Behind the driver's heels, the front wall of the battery box has a pocket with the main fuse and two circuit breakers. It needs a cover that only someone with a tool can open, since the fuse is live.

From the middle of the cover's seat: the seat is a flat recess, 162 mm wide and 250 mm high, with 8 mm corners. M5 threads stand at ±64 mm across and ±108 mm up and down. The pocket's opening runs from 32 mm on one side to 50 mm on the other, and 88 mm up and down.

A heel can strike it with 250 N. It is in plain view and gets mopped. We build 2,000 machines a year, with one cover each.

Since the recess is flat and supports the cover all round the pocket, a flat plate is enough: 2 mm S235, laser-cut and powder-coated.

A heel in the middle bends it across the 82 mm opening. Counting only a strip as broad as the opening, 250 N × 82 / 4 = 5.1 N m on 54.7 mm³ gives 94 MPa, so it springs back.

At 156 x 244 mm it leaves a 3 mm gap all round. That takes up the variation of a large plastic moulding and still looks even. The corners have a 7 mm radius.

Four 5.5 mm holes take M5 screws, which keep fingers out without a hinge or lock. The price is that resetting a breaker means undoing four screws.

The model, in build123d:

```python
"""Breaker door."""

import math
from build123d import *

X = Vector(1, 0, 0)
Z = Vector(0, 0, 1)
ADD = Mode.ADD
CUT = Mode.SUBTRACT


def sin(angle):
    return math.sin(math.radians(angle))


def cos(angle):
    return math.cos(math.radians(angle))


DOOR, DOOR_W, DOOR_H = Plane((-190, 222, 632), X, (0, -cos(4), -sin(4))), 156, 244


def shifted(points, by, closed=True):
    """A polygon moved to its right by that much, with the turn at each corner (+ to the left)."""
    spots, out = [Vector(p[0], p[1]) for p in points], []
    for k, p in enumerate(spots):
        before, after = (p - spots[k - 1]).normalized(), (spots[(k + 1) % len(spots)] - p).normalized()
        if not closed:
            before, after = after if k == 0 else before, before if k == len(spots) - 1 else after
        mitre = (before + after).cross(Z) / (1 + before.dot(after))
        out.append((p + mitre * by, math.atan2(before.cross(after).Z, before.dot(after))))
    return out


def outline(points, radius=0, grow=0):
    """The face of a polygon of corners (u, v) or (u, v, radius), grown all round."""
    if sum(a[0] * b[1] - a[1] * b[0] for a, b in zip(points, [*points[1:], points[0]])) < 0:
        points = points[::-1]
    corners, arcs = shifted(points, grow), []
    for k, (p, turn) in enumerate(corners):
        r = points[k][2] if len(points[k]) > 2 else radius
        r = max(r + grow * math.copysign(1, turn), 0) if r and abs(turn) > 1e-6 else 0
        back, on = (corners[k - 1][0] - p).normalized(), (corners[(k + 1) % len(corners)][0] - p).normalized()
        leg = r * math.tan(abs(turn) / 2)
        arcs.append((p + back * leg, p + (back + on).normalized() * r * (1 / math.cos(turn / 2) - 1) if r else None, p + on * leg))
    edges = []
    for (start, middle, end), following in zip(arcs, [*arcs[1:], arcs[0]]):
        if middle is not None:
            edges.append(Edge.make_three_point_arc(start, middle, end))
        if (following[0] - end).length > 1e-4:
            edges.append(Edge.make_line(end, following[0]))
    return Face(Wire(edges))


def rect(u0, u1, v0, v1):
    return [(u0, v0), (u1, v0), (u1, v1), (u0, v1)]


def extruded(axis, face, start, end):
    """A face, or a polygon, drawn out along "x" (u, v = y, z), "y" (x, z), "z" (x, y) or a plane's normal."""
    face = outline(face) if isinstance(face, list) else face
    plane = {"x": Plane.YZ, "y": Plane.XZ, "z": Plane.XY}[axis] if isinstance(axis, str) else axis
    way = -1 if isinstance(axis, str) and axis == "y" else 1
    return Solid.extrude(plane.offset(way * start) * face, plane.z_dir * way * (end - start))


def prism(axis, face, start, end, mode=ADD):
    add(extruded(axis, face, start, end), mode=mode)


def brick(x0, x1, y0, y1, z0, z1, radius=0, mode=ADD):
    prism("z", outline(rect(x0, x1, y0, y1), radius), z0, z1, mode)


def holes(places, diameter, depth, above=0.0, mode=CUT):
    """Round holes down the z of each place."""
    add([at * Solid.make_cylinder(diameter / 2, depth + above, Plane.XY.offset(-depth)) for at in places], mode=mode)


def grid(us, vs, w=0, on=Location()):
    return [on * Pos(u, v, w) for u in us for v in vs]


def pair(u):
    return (u, -u)


DOOR_SCREWS = grid(pair(64), pair(108), 2, DOOR.location)

with BuildPart() as p:
    brick(-DOOR_W / 2, DOOR_W / 2, -DOOR_H / 2, DOOR_H / 2, 0, 2, 7)
    holes([DOOR.location.inverse() * at for at in DOOR_SCREWS], 5.5, 2)

result = p.part
```
